- Drives the middle one of three nested shafts in a robot's forearm.
- Datum: the wheel's rear face, z = 0, on the shaft's axis.
- Shaft: 17 mm, with a 3 x 3 mm key from z = 2 to 12 that stands 1.2 mm proud. A shim and a circlip hold from behind at z = 0.
- In front, a ball bearing's inner ring, 21 mm outside, starts at z = 14 and must be clamped. Its outer ring and a neighbouring wheel start there too and turn at other speeds.
- Pinion: 22 teeth, module 1.5, 20°, 42 mm away, face from z = 0 to 10.
- Housing bore: radius 30 mm.
- 2 N m, reversing, about 3,200 rpm, fluid grease.
- Yearly: 300.

With 42 mm between centres and module 1.5 the pair has 56 teeth, so this wheel has 34. It is 54 mm over the tips, 3 mm clear of the housing, and 10 mm wide like its pinion.

The front side does the locating. A hub of 26 mm carries on to z = 13.5, then a land of 21 mm stands 0.5 mm further. Only this land touches the bearing, and only its inner ring, so the circlip clamps the ring while everything beside it turns free. The toothed rim stays 4 mm away from the next wheel.

The hub also covers the whole key. At 2 N m the key pushes with 235 N on about 8 mm², or 28 MPa.

The blank is turned from 16MnCr5, the keyway broached, the teeth hobbed. After case-hardening the 17 mm bore is ground, since it sets how true the teeth run.

The part in CadQuery (millimetres):

```python
"""Bend wheel."""

import math
import cadquery as cq

PRESSURE, BACKLASH = math.radians(20), 0.06  # each gear's teeth are this much thinner
KEY_RISE = 1.4  # depth of the keyway in the hub
WRIST_MODULE, WRIST_TEETH, WRIST_FACE = 1.5, 34, 10
WHEEL_TIP = WRIST_MODULE * (WRIST_TEETH / 2 + 1)
BORE, KEY, HEIGHT = 17, 3, 14


def polar(radius, angle):
    return radius * math.cos(math.radians(angle)), radius * math.sin(math.radians(angle))


def involute(angle):
    return math.tan(angle) - angle


def half_tooth(module, pitch_radius, radius):
    """Half the angle of a tooth at a radius, in degrees."""
    roll = math.acos(min(pitch_radius * math.cos(PRESSURE) / radius, 1))
    return math.degrees((math.pi * module / 2 - BACKLASH) / (2 * pitch_radius) + involute(PRESSURE) - involute(roll))


def tooth_gap(module, teeth, face):
    pitch = module * teeth / 2
    root, tip = pitch - 1.25 * module, pitch + 1.1 * module
    foot = pitch * math.cos(PRESSURE)
    radii = [foot + (tip - foot) * t for t in (0, 0.15, 0.4, 0.7, 1)]
    left, right = [
        [polar(r, side * (180 / teeth - half_tooth(module, pitch, r))) for r in (root, *radii)]
        for side in (1, -1)
    ]
    return (
        cq.Workplane("XY")
        .moveTo(*right[0])
        .lineTo(*right[1])
        .spline(right[2:], includeCurrent=True)
        .threePointArc((tip, 0), left[-1])
        .spline(left[-2:0:-1], includeCurrent=True)
        .lineTo(*left[0])
        .threePointArc((root, 0), right[0])
        .close()
        .extrude(face)
    )


blank = (
    cq.Workplane("XZ")
    .polyline([
        (BORE / 2, 0.3), (BORE / 2 + 0.3, 0),
        (WHEEL_TIP - 0.5, 0), (WHEEL_TIP, 0.5),
        (WHEEL_TIP, WRIST_FACE - 0.5), (WHEEL_TIP - 0.5, WRIST_FACE),
        (13, WRIST_FACE), (13, 13), (12.5, 13.5),
        (10.5, 13.5), (10.5, HEIGHT),
        (BORE / 2 + 0.3, HEIGHT), (BORE / 2, HEIGHT - 0.3),
    ])
    .close()
    .revolve(360, (0, 0, 0), (0, 1, 0))
)

gap = tooth_gap(WRIST_MODULE, WRIST_TEETH, WRIST_FACE).val()
gaps = (
    cq.Workplane("XY")
    .polarArray(0, 180 / WRIST_TEETH, 360, WRIST_TEETH)
    .eachpoint(lambda loc: gap.moved(loc))
)
wheel = blank.cut(gaps)

keyway = cq.Workplane("XY").box(BORE / 2 + KEY_RISE, KEY, HEIGHT, centered=(False, True, False))

result = wheel.cut(keyway)
```
